Please design the tub of a slide-in battery for a toy drone. Datum: floor under the aircraft's centre, y forward, z up.

It holds a pouch cell, 62 × 30 × 9 mm, which needs foam above, below and at both ends because it swells. At the front sits a contact socket, 10 wide, 5 high and 5 long, with its face at y = 21.5. Its collar, 11.6 wide and 1.1 mm behind the face, keeps it behind the front wall. At the tail sits a micro-USB charger 11.5 mm long, centred on x = 9, with its mouth at y = -61.4. Its shell is 7.6 wide and 2.7 high; the board under the shell is 8.6 wide and 0.8 thick, and starts 1.5 mm behind the mouth. A plug may push the charger with 35 N. Both have their tops at z = 25.6, where a lid is welded on. The lid is hollowed by 0.4 mm over the cell. The lid's catch needs an opening 6.2 mm wide at the middle of the tail, down to z = 20.7.

The bay is 33.2 mm wide above two ledges at z = 15.5, and 30 mm wide between them. The underside lies flush with the belly at z = 14.5. The owner pulls the battery out rearward by hand. Volume: 200,000 a year, at toy cost.

The cell must never feel a plug or a contact, so two 1 mm bulkheads divide the tub. They leave a pocket 64.2 mm long, which gives 1.1 mm for foam at each end of the cell. Charger and contact socket end 0.1 mm from a bulkhead, so their push goes into the case. Ribs under both carry them and tie each bulkhead to its end wall.

I mould it in polypropylene with 0.8 mm walls, for low mass and a weld with a lid of the same plastic. It is 32.8 mm wide, with 0.2 mm of play on each side. Its shoulders slide on the ledges, and at the front they rise 1 mm over the last 2 mm to find them.

A round hollow 11 mm across and 1.2 mm deep gives a fingertip hold for pulling. Eight shallow grooves mark the underside. The floor is thicker there, so 0.8 mm remains beneath them. The openings at the top edge lean 3° where the mould halves meet.

The model, in build123d:

```python
"""Battery case."""

import math
from build123d import *

WALL = 1  # floor of the aircraft's hull, whose top forms the ledges
THIN = 0.8  # walls of the case, in PP
PIN_DRAFT = 0.6
SHUT_OFF = 3  # the edges of the notches under the lid lean so far, since the mould's halves shut along them
PLAY = 0.1
BELLY_Z = 14.5
CHINE_Z = [23, 22.6, 22, 17, 17, 17.2, 17.2, 17.2]
PACK_FRONT, PACK_TOP, PACK_HALF, PANEL_HALF, LEDGE_Z = 21.5, 25.6, 16.4, 14.8, BELLY_Z + WALL
PACK_TAIL = -62.2
PACK_CORNER_Y = -60.4
PACK_LEAD = 1
POCKET, BULKHEAD_T, LEAD_X = (-48.8, 15.4), 1, 12.4  # the cell's room between two bulkheads
GROOVES, GROOVE_PITCH, GROOVE_W, GROOVE_ENDS, GROOVE_DEPTH = 8, 3.5, 1.6, (-40, 17), 0.25
DIMPLE_Y, DIMPLE_D, DIMPLE_DEPTH = -52.5, 11, 1.2
NAIL_W = 6
NAIL_Z = 22.4
NAIL_TRAVEL = 1.7
CONTACT_W = 10
CONTACT_H = 5
USB_X = 9
SIDES = (1, -1)


def tan(degrees):
    return math.tan(math.radians(degrees))


def whole(half):
    """A right half outline together with its mirror image."""
    return [*half, *[(-c[0], *c[1:]) for c in half[::-1] if c[0]]]


def oblong(x0, x1, y0, y1, radius=0):
    return [(x0, y0, radius), (x1, y0, radius), (x1, y1, radius), (x0, y1, radius)]


def neighbours(corners):
    return zip([corners[-1], *corners[:-1]], corners, [*corners[1:], corners[0]])


def inset(corners, by):
    """The outline moved inward."""
    hand = math.copysign(1, sum(a[0] * b[1] - a[1] * b[0] for a, b, _ in neighbours(corners)))
    moved = []
    for before, corner, after in neighbours(corners):
        a, b = (Vector(q[0] - p[0], q[1] - p[1]).normalized() for p, q in ((before, corner), (corner, after)))
        step = Vector(-a.Y - b.Y, a.X + b.X) * (hand * by / (1 + a.dot(b)))
        radius = corner[2] and max(corner[2] - math.copysign(1, hand * a.cross(b).Z) * by, 0.3 * corner[2])
        moved.append((corner[0] + step.X, corner[1] + step.Y, radius, *corner[3:]))
    return moved


def ring(corners, z=0):
    """A closed wire with rounded corners, at height z plus each corner's own."""
    bends = []
    for trio in neighbours(corners):
        before, at, after = (Vector(c[0], c[1], z + sum(c[3:])) for c in trio)
        a, b, radius = (before - at).normalized(), (after - at).normalized(), trio[1][2]
        half = math.radians(a.get_angle(b)) / 2
        back = radius / math.tan(half)
        bends.append([at + a * back, at + (a + b).normalized() * (radius / math.sin(half) - radius), at + b * back] if radius else [at])
    edges = []
    for _, bend, following in neighbours(bends):
        if len(bend) > 1:
            edges.append(Edge.make_three_point_arc(*bend))
        edges.append(Edge.make_line(bend[-1], following[0]))
    return Wire(edges)


def ruled(*wires):
    return Solid.make_loft(wires, ruled=True)


def prism(corners, z0, z1, draft=0):
    """The outline at z0, narrowing toward z1 by its draft."""
    if not draft:
        return Solid.extrude(Face(ring(corners, z0)), (0, 0, z1 - z0))
    return ruled(ring(corners, z0), ring(inset(corners, abs(z1 - z0) * tan(draft)), z1))


def block(x0, x1, y0, y1, z0, z1):
    return Solid.make_box(abs(x1 - x0), abs(y1 - y0), abs(z1 - z0), Plane((min(x0, x1), min(y0, y1), min(z0, z1))))


def along_x(profile, x0, x1):
    """A profile of (y, z, radius) drawn along x."""
    return Plane.YZ * prism(profile, x0, x1)


def along_y(profile, y0, y1):
    """A profile of (x, z, radius) drawn along y."""
    return Plane.XZ * prism(profile, -y0, -y1)


def web(start, end, top, foot, thick=WALL):
    """A drafted rib between two points."""
    a, b = Vector(*start), Vector(*end)
    return Plane(a, x_dir=b - a, z_dir=(0, 0, 1)) * prism(oblong(0, (b - a).length, -thick / 2, thick / 2), top, foot, -PIN_DRAFT)


PACK = whole([(PACK_HALF, PACK_FRONT, 1.2), (PACK_HALF, PACK_CORNER_Y, 1.2), (0, PACK_TAIL - 0.4, 70)])


def pack_skin(t=0):
    chamfer = CHINE_Z[-1] - BELLY_Z
    sole = [(x, y + (chamfer - 0.6 * t) * (y < 0), r) for x, y, r in inset(PACK, t + 0.13)]
    tub = ruled(ring(sole, BELLY_Z + t * (1 + GROOVE_DEPTH / THIN)), ring(inset(PACK, t + 0.1), CHINE_Z[-1] + 0.4 * t), ring(inset(PACK, t), PACK_TOP + t / 2))
    # The shoulders slide on the hull's ledges, and rise at the front to find them
    shoulder, toe = LEDGE_Z + PLAY + t, PACK_FRONT - 2 * PACK_LEAD - 0.25 * t
    rebate = [(-70, 10, 0), (toe + 4 * PACK_LEAD, 10, 0), (toe + 4 * PACK_LEAD, shoulder + 2 * PACK_LEAD, 0), (toe, shoulder, 0), (-70, shoulder, 0)]
    return tub.cut(*[along_x(rebate, s * (PANEL_HALF - t), s * 20) for s in SIDES])


def dimple(t):
    radius = (DIMPLE_D ** 2 / 4 + DIMPLE_DEPTH ** 2) / (2 * DIMPLE_DEPTH)
    return Pos(0, DIMPLE_Y, BELLY_Z + DIMPLE_DEPTH - radius) * Rot(90, 0, 0) * Solid.make_sphere(radius + t)


def pack_notches():
    """Openings under the lid for the contact socket, the charging socket and the catch, whose travel ends on its floor."""
    floors = [(oblong(-CONTACT_W / 2, CONTACT_W / 2, PACK_FRONT - 1.5, PACK_FRONT + 2), PACK_TOP - CONTACT_H),
              (oblong(USB_X - 3.8, USB_X + 3.8, PACK_TAIL - 2, PACK_TAIL + 2.5), PACK_TOP - 2.7),
              (oblong(-NAIL_W / 2 - PLAY, NAIL_W / 2 + PLAY, PACK_TAIL - 2, PACK_TAIL + 2.5), NAIL_Z - NAIL_TRAVEL)]
    return [prism(outline, z, PACK_TOP + 1, -SHUT_OFF) for outline, z in floors]


def bulkheads(play=0):
    """The two walls that close the cell's pocket, and take the push of contact blades and USB plug."""
    middles = (POCKET[0] - BULKHEAD_T / 2, POCKET[1] + BULKHEAD_T / 2)
    return [web((-PACK_HALF, y), (PACK_HALF, y), PACK_TOP, BELLY_Z, BULKHEAD_T + 2 * play) for y in middles]


def pack_seats():
    """Ribs that carry contact socket and charger, and tie each bulkhead to its end wall."""
    sockets = [web((s * 3.5, POCKET[1] + 0.5), (s * 3.5, PACK_FRONT), PACK_TOP - CONTACT_H, BELLY_Z, THIN) for s in SIDES]
    board = block(0, 20, PACK_TAIL + 2.3 - PLAY, 0, PACK_TOP - 3.5, PACK_TOP)
    return [*sockets, *[web((USB_X + s * 2.6, PACK_TAIL), (USB_X + s * 2.6, POCKET[0] - 0.5), PACK_TOP - 2.7, BELLY_Z, THIN) - board for s in SIDES]]


with BuildPart() as case:
    add(pack_skin())
    add(pack_skin(THIN) - dimple(THIN), mode=Mode.SUBTRACT)
    add([rib & pack_skin(THIN / 2) for rib in (*bulkheads(), *pack_seats())])
    add([dimple(0), *pack_notches()], mode=Mode.SUBTRACT)
    # Notches in the bulkheads for the leads
    add([along_y(oblong(s * LEAD_X - 1.5, s * LEAD_X + 1.5, PACK_TOP - 2.9, PACK_TOP + 2, 0.6), POCKET[1] - 1, POCKET[1] + 2) for s in SIDES], mode=Mode.SUBTRACT)
    add(along_y(oblong(LEAD_X - 1, LEAD_X + 2, PACK_TOP - 1.2, PACK_TOP + 2, 0.6), POCKET[0] - 2, POCKET[0] + 1), mode=Mode.SUBTRACT)
    with BuildSketch(Plane.XY.offset(BELLY_Z)):
        with Locations((0, sum(GROOVE_ENDS) / 2)), GridLocations(GROOVE_PITCH, 0, GROOVES, 1):
            SlotOverall(GROOVE_ENDS[1] - GROOVE_ENDS[0], GROOVE_W, rotation=90)
    extrude(amount=GROOVE_DEPTH, mode=Mode.SUBTRACT)

result = case.part
```
